Please design the on/off button cap for a small quadcopter. It fills a square opening in the roof, 14.06 a side with 2.5 corner radii, turned 45° to the aircraft. The roof is 2.3 thick there, and the cap goes in from beneath.

Under the opening's centre is a tactile switch. Its 3.5 mm plunger tops out 3.4 below the roof's outer surface, travels 0.25 and needs 5 N. The switch's body, 6 square, begins 4.2 below that surface.

A flat table must not press the switch when the aircraft lies on its back. It must stay in when shaken, must not rattle far, and must take a 10 N finger anywhere near its middle. People should recognise it as the power button by sight and touch. 100,000 a year.

The cap has to pass a finger's push to the switch and stay captive, so it is a hollow square with a flange that can't pass the opening. I mould it in yellow ABS, so it stands out and needs no paint.

The cap is 13.66 a side, which leaves 0.2 all round. At rest its top lies 0.2 below the roof, so a flat table can't press the switch. The flange is 15.26 square and 0.9 thick, and overlaps the opening by 0.6 on each side. At rest it hangs 0.35 under the roof, with the cap lying on the plunger. The roof therefore never preloads the switch.

A 2 mm stem in the middle meets the plunger. The top is 1.2 thick, and the hollow leaves 1 mm side walls. After the full 0.25 stroke the flange is still 0.4 above the switch's body.

The power sign is a groove 0.2 deep, moulded in, so it can't wear off like a print. The mould parts at the flange, where the gate mark is hidden. Straight walls and a straight stem would drag on the steel over their full depth, about 2 mm, so they have 0.5° of draft: the outside and the hollow narrow toward the top, the stem toward its tip. That moves no face by more than 0.03, and the gap round the cap's top grows only to 0.22.

The model, in FreeCAD:

```python
"""Button cap at rest. The roof's outer surface is at z = 72 (CUBE), and the middle of its opening at x = y = 0."""

import math
import FreeCAD as App
import Part
from FreeCAD import Vector

CUBE = 72
WALL, THIN = 1, 0.9
NODE = 11.5  # half the diagonal of the square that the middles of the ribs form round the opening
RIB, POCKET_DEEP = 2.2, 1.4
CEILING = CUBE - POCKET_DEEP - THIN
CELL_R = 2.5
BUTTON_SIDE = NODE * math.sqrt(2) - RIB - 0.4
BUTTON_SUNK = 0.2
BUTTON_PLAY, BUTTON_FLANGE = 0.35, 0.9  # the cap lies on the switch, this far below its stop
BUTTON_DRAFT = 0.5  # degrees; outside and hollow narrow toward the top, the stem toward its tip
PCB = 0.8
FLIGHT_Z = 63.5
FLIGHT_TOP = FLIGHT_Z + PCB
SWITCH_H = 4.3

UP = Vector(0, 0, 1)


def arcs_wire(centres, r, sweep, z):
    """Closed outline of equal arcs, counterclockwise from angle 0, joined by straight lines."""
    arcs = [Part.makeCircle(r, Vector(x, y, z), UP, i * sweep, (i + 1) * sweep)
            for i, (x, y) in enumerate(centres)]
    edges = []
    for arc, following in zip(arcs, arcs[1:] + arcs[:1]):
        start = arc.valueAt(arc.LastParameter)
        end = following.valueAt(following.FirstParameter)
        edges += [arc, Part.makeLine(start, end)]
    return Part.Wire(edges)


def rounded_square(side, r, z):
    """Outline of a square with round corners, standing on a corner."""
    c = side / 2 - r
    wire = arcs_wire([(c, c), (-c, c), (-c, -c), (c, -c)], r, 90, z)
    return wire.rotated(Vector(0, 0, 0), UP, 45)


def drafted(side, r, z, high):
    """Rounded square block that narrows toward the top."""
    inset = high * math.tan(math.radians(BUTTON_DRAFT))
    return Part.makeLoft([rounded_square(side, r, z),
                          rounded_square(side - 2 * inset, r - inset, z + high)], True, True)


top, shoulder, stem_end = CUBE - BUTTON_SUNK, CEILING - BUTTON_PLAY, FLIGHT_TOP + SWITCH_H
foot = shoulder - BUTTON_FLANGE

button = drafted(BUTTON_SIDE, CELL_R - 0.2, shoulder, top - shoulder)
button = button.makeFillet(0.4, [e for e in button.Edges if e.CenterOfMass.z > top - 0.01])

# flange under the roof
flange = drafted(BUTTON_SIDE + 1.6, CELL_R + 0.6, foot, BUTTON_FLANGE)
button = button.fuse(flange).removeSplitter()

# hollow, with a stem onto the switch
hollow = drafted(BUTTON_SIDE - 2 * WALL, CELL_R - 0.2 - WALL, foot, top - foot - 1.2)
stem_high = top - WALL - stem_end
stem_tip_r = 1 - stem_high * math.tan(math.radians(BUTTON_DRAFT))
stem = Part.makeCone(stem_tip_r, 1, stem_high, Vector(0, 0, stem_end))
button = button.cut(hollow).fuse(stem).removeSplitter()

# moulded groove of the on/off sign
groove_z = top - 0.2
ring = Part.Face(rounded_square(8, 1.2, groove_z)).extrude(Vector(0, 0, 0.2))
ring = ring.cut(Part.Face(rounded_square(7, 0.7, groove_z)).extrude(Vector(0, 0, 0.2)))
ring = ring.cut(Part.makeBox(2.6, 3, 0.2, Vector(-1.3, -6.5, groove_z)))
reach = (6.6 - 0.5) / 2
slot = arcs_wire([(0, -1.6 + reach), (0, -1.6 - reach)], 0.25, 180, groove_z)
bar = Part.Face(slot).extrude(Vector(0, 0, 0.2))
button = button.cut(ring).cut(bar).removeSplitter()

result = button
Part.show(result)
```
